Inside a robot's hollow forearm joint, motor leads up to 6 mm thick lie round a 49 mm sleeve and turn slowly with the forearm. Just outside them the reducer's input, with a 68 mm bore, spins at up to 3,500 rpm and would wear through them. A guard is wanted between the two that turns with the forearm. Measured back from the forearm's mounting face, the fast bore runs from 6.5 to 70 mm; the forearm itself has a recess of 76.1 mm diameter, 2.2 mm deep, in that face to hold the guard. The leads are pulled past its edges at assembly. 300 a year.

There are 9.5 mm between sleeve and spinning bore, and the leads need 6 of them. The guard therefore has to be thin and true: a turned tube of aluminium 6061-T6, 66 mm outside and 63 mm inside. That leaves 1 mm to the spinning part and 7 mm for the leads.

A wall of 1.5 mm can still be turned at this length, and nothing presses on it in use. The tube is 80 mm long behind its flange, so it covers the fast bore and ends about 10 mm past it, where the leads can't drop over the edge onto the rotor.

A flange of 75.9 mm, 2 mm thick, centres it in the forearm's recess and is bonded there; screws would find no room in the 5 mm rim. The edges of the bore are broken by 0.4 mm, so they don't cut the leads.

The model, in CadQuery:

```python
"""Liner. Is bonded into the forearm, and keeps the leads off the fast input of the J4 reducer.
z = 0 on the back of its flange, 0.2 mm inside the forearm's mounting face; the tube runs back from there, toward -z."""

import cadquery as cq

LINER_LENGTH = 80
LINER_D = 66
LINER_BORE = 63
LINER_FLANGE = 76

bore, r = LINER_BORE / 2, LINER_D / 2

tube = cq.Workplane("XY").circle(r).circle(bore).extrude(-LINER_LENGTH)
flange = cq.Workplane("XY").circle(LINER_FLANGE / 2 - 0.05).circle(bore).extrude(2)

liner = (
    tube.union(flange)
    .faces("<Z").edges().chamfer(0.4)
    .faces(">Z").edges(cq.selectors.RadiusNthSelector(0)).chamfer(0.4)
    .faces(">Z").edges(cq.selectors.RadiusNthSelector(-1)).chamfer(0.3)
)

result = liner
```
